This is the upper deck of a small camera quadcopter, 300 a year, which carries a 75 g battery on top and closes the frame. From its centre, x toward the tail, it is screwed with flush M2 heads to standoffs at x ±12.5, y ±21 and x ±46.5, y ±16 mm, except that the front pair's heads sit in a GPS holder lying on the deck; two camera plates push tabs of 3.0 x 2.5 mm, 1.8 mm high, up into it at x -44.3, y ±12.25 and may not shift along x, and a 16 mm battery strap wraps round it at x 0. The battery lands on it with 20 N, the power socket's mount pulls up under its rear edge with 30 N, a 12 W video unit below, centred at x 25.25, needs air, and wires near the front need tying points; keep it light.

A flat deck with flush screws calls for sheet: 2 mm phenolic laminate, drilled, countersunk and routed. Six holes are countersunk to 4 mm. The front two are plain, because their heads sit in the GPS holder. Two more plain 2.2 mm holes, at x -26.7, y ±10.5, hold nothing on this craft and can be left undrilled.

The edge draws in to 37 mm at x 0, between the lobes of the middle screws, so the strap can't wander along the deck.

The camera plates' slots have round ends, which a cutter leaves anyway. They are 5.05 mm long overall and 2.55 mm wide, sized so that the corners of the 3.0 mm tab just touch the curves. That stops movement along x without square corners. The 1.8 mm tabs stay below the top face.

A 15.6 mm wide window over the front bay saves about 1.4 g. A winding vent, 1.6 mm wide, lets warm air out above the video unit, and four short slits near the front take cable ties.

The model, in CadQuery:

```python
"""Top plate."""

import math
import cadquery as cq

M2_CLEAR = 2.2
SINK_D = 4
PLATE_T = 2
MID_X, MID_Y = 12.5, 21  # the four middle screws
END_X, END_Y = 46.5, 16  # the four end screws
LOBE_R = 3.2
WINDOW_W, WINDOW_FRONT, WINDOW_SHOULDER, WINDOW_TIP = 15.6, -39, -9.5, -6.5
SLIT_W = 1.6
CAGE_W, CHEEK_T = 22, 2.5
UPPER_TAB = (-45.8, -42.8)
TAB_PLAY = 0.05
TAB_NOSE = 0.25
QUARTERS = ((-1, -1), (1, -1), (1, 1), (-1, 1))
MID_SCREWS = [(sx * MID_X, sy * MID_Y) for sx, sy in QUARTERS]
CHEEK_Y = (CAGE_W + CHEEK_T) / 2


def polar(r, angle, x=0, y=0):
    return x + r * math.cos(math.radians(angle)), y + r * math.sin(math.radians(angle))


def contour(circles):
    """An outline of lines and arcs drawn anticlockwise round circles (x, y, r); a negative r is a hollow."""
    runs = []
    for (x0, y0, r0), (x1, y1, r1) in zip(circles, circles[1:] + circles[:1]):
        heading = math.degrees(math.atan2(y1 - y0, x1 - x0) - math.asin((r1 - r0) / math.hypot(x1 - x0, y1 - y0)))
        runs.append((polar(r0, heading - 90, x0, y0), polar(r1, heading - 90, x1, y1)))
    outline = cq.Workplane("XY").moveTo(*runs[0][0])
    for (_, end), following in zip(runs, runs[1:] + runs[:1]):
        outline = outline.lineTo(*end).tangentArcPoint(following[0], relative=False)
    return outline.close()


def both_sides(circles):
    """The circles of the +y half, tail to nose, followed by their mirror images."""
    return circles + [(x, -y, r) for x, y, r in reversed(circles) if y]


def both_ends(circles):
    """The circles of the rear quarter, followed by their mirror images at the front."""
    return circles + [(-x, y, r) for x, y, r in reversed(circles) if x]


def top_outline():
    quarter = [(87.2, 0, -40), (END_X, END_Y, LOBE_R), (33.5, 44.5, -28), (MID_X, MID_Y, LOBE_R), (0, 30.5, -12)]
    return contour(both_sides(both_ends(quarter)))


def window_outline(front):
    r = 1.5
    y = WINDOW_W / 2 - r
    return contour(both_sides([(WINDOW_TIP, 0, r), (WINDOW_SHOULDER, y, r), (front, y, r)]))


slit_x, slit_pitch, slit_y = 36.4, 2.7, 5


def vent_outline():
    """Three slits joined into one winding slit by a bend at either end of the middle one."""
    end_r = SLIT_W / 2
    outer_r, inner_r = (slit_pitch + SLIT_W) / 2, (slit_pitch - SLIT_W) / 2
    return contour([
        (slit_x - slit_pitch / 2, -slit_y, outer_r),
        (slit_x + slit_pitch / 2, slit_y, -inner_r),
        (slit_x + slit_pitch, -slit_y, end_r),
        (slit_x + slit_pitch / 2, slit_y, outer_r),
        (slit_x - slit_pitch / 2, -slit_y, -inner_r),
        (slit_x - slit_pitch, slit_y, end_r),
    ])


tab_slot_w = CHEEK_T + TAB_PLAY
tab_slot_l = UPPER_TAB[1] - UPPER_TAB[0] - 2 * TAB_NOSE + tab_slot_w

plate = (
    top_outline().extrude(PLATE_T)
    .cut(window_outline(WINDOW_FRONT).extrude(PLATE_T))
    .cut(vent_outline().extrude(PLATE_T))  # the winding vent over the video unit
    .faces(">Z").workplane(origin=(0, 0, PLATE_T))
    .pushPoints([(x, y) for x in (-38, -31.5) for y in (-12.3, 12.3)])  # slits for ties
    .slot2D(3.8, SLIT_W, 90).cutThruAll()
    .pushPoints([(sum(UPPER_TAB) / 2, y) for y in (-CHEEK_Y, CHEEK_Y)])  # for the camera plates' tabs
    .slot2D(tab_slot_l, tab_slot_w).cutThruAll()
    .pushPoints(MID_SCREWS + [(END_X, END_Y), (END_X, -END_Y)])
    .cskHole(M2_CLEAR, SINK_D, 90)
    .pushPoints([(-END_X, END_Y), (-END_X, -END_Y), (-26.7, 10.5), (-26.7, -10.5)])
    .hole(M2_CLEAR)
)

result = plate
```
